- One layer of the eight-pole rotor of a servo motor; the layers together make a core 44 mm long.
- Eight ferrite blocks, 16 mm radially by 7 mm thick, stand like spokes with their outer ends 25.8 mm from the axis. They are glued in.
- Rods of 4 mm run through the core on a 41 mm circle, midway between the magnets. They carry the poles.
- The stator bore is 55 mm; leave at least 0.4 mm to it.
- The shaft inside is 17.3 mm across and must take as little flux as possible.
- The voltage should be close to a sine wave.
- 3,000 rpm.
- 528,000 a year.

Eight loose pole pieces per layer would mean 704 stampings to line up in each rotor. I keep each layer in one piece with a thin bridge outside every magnet. The rods carry the poles, so the bridge can be 0.6 mm. It still costs flux: it saturates at about 2 T and so short-circuits as much as 3 mm of the block's 16 mm gives at the ferrite's 0.4 T, nearly a fifth. The motor's torque must be reckoned with what is left. The die wants a bridge no thinner than the 0.5 mm sheet, and that would win back only 3%, so I stay at 0.6 mm.

Toward the shaft the pockets stay open into a 23 mm bore. No iron joins the poles there, and 2.85 mm separates them from the shaft.

The outline is crowned: 54 mm across at the pole centres and 53 mm over the magnets. The gap grows from 0.5 to 1 mm, which rounds the field toward a sine. Pockets are 7.2 mm wide, for 0.1 mm of glue on each side, and the rod holes are 4.06 mm so that the stack slides on.

The sheet is 0.5 mm M400-50A from a progressive die, which half a million pieces a year justify.

The model, in FreeCAD:

```python
"""Rotor lamination."""

import math
import FreeCAD as App
import Part
from FreeCAD import Vector

SHEET = 0.5
ROTOR_D = 54
ROTOR_VALLEY = 53
ROTOR_BORE = 23
POLES = 8
MAGNET_T = 7
MAGNET_OUT = 25.8
GLUE_GAP = 0.1
ROD_CIRCLE = 41
ROD_HOLE = 4.06


def polar(circle, degrees):
    return Vector(circle / 2 * math.cos(math.radians(degrees)), circle / 2 * math.sin(math.radians(degrees)), 0)


def pattern(circle, count, first=0):
    return [polar(circle, first + 360 * k / count) for k in range(count)]


ROD_HOLES = pattern(ROD_CIRCLE, POLES, 180 / POLES)


def rotor_rim():
    """Each pole is crowned, for a sine field; the valleys bridge the magnets."""
    step = 360 / POLES
    valleys = pattern(ROTOR_VALLEY, POLES)
    arcs = []
    for k in range(POLES):
        arc = Part.Arc(valleys[k], polar(ROTOR_D, (k + 0.5) * step), valleys[(k + 1) % POLES])
        arcs.append(arc.toShape())
    return Part.Face(Part.Wire(arcs))


def magnet_pocket():
    half, out, start = MAGNET_T / 2 + GLUE_GAP, MAGNET_OUT + GLUE_GAP, ROTOR_BORE / 2 - 1.2
    pocket = Part.makeBox(out - start, 2 * half, SHEET, Vector(start, -half, 0))
    corners = [e for e in pocket.Edges
               if e.BoundBox.XMin > out - 0.01 and e.BoundBox.ZLength > SHEET / 2]
    return pocket.makeFillet(0.3, corners)


sheet = rotor_rim().extrude(Vector(0, 0, SHEET))

pocket = magnet_pocket()
cutters = [Part.makeCylinder(ROTOR_BORE / 2, SHEET)]
cutters += [pocket.rotated(Vector(0, 0, 0), Vector(0, 0, 1), 360 * k / POLES) for k in range(POLES)]
cutters += [Part.makeCylinder(ROD_HOLE / 2, SHEET, p) for p in ROD_HOLES]

result = sheet.cut(cutters)
Part.show(result)
```
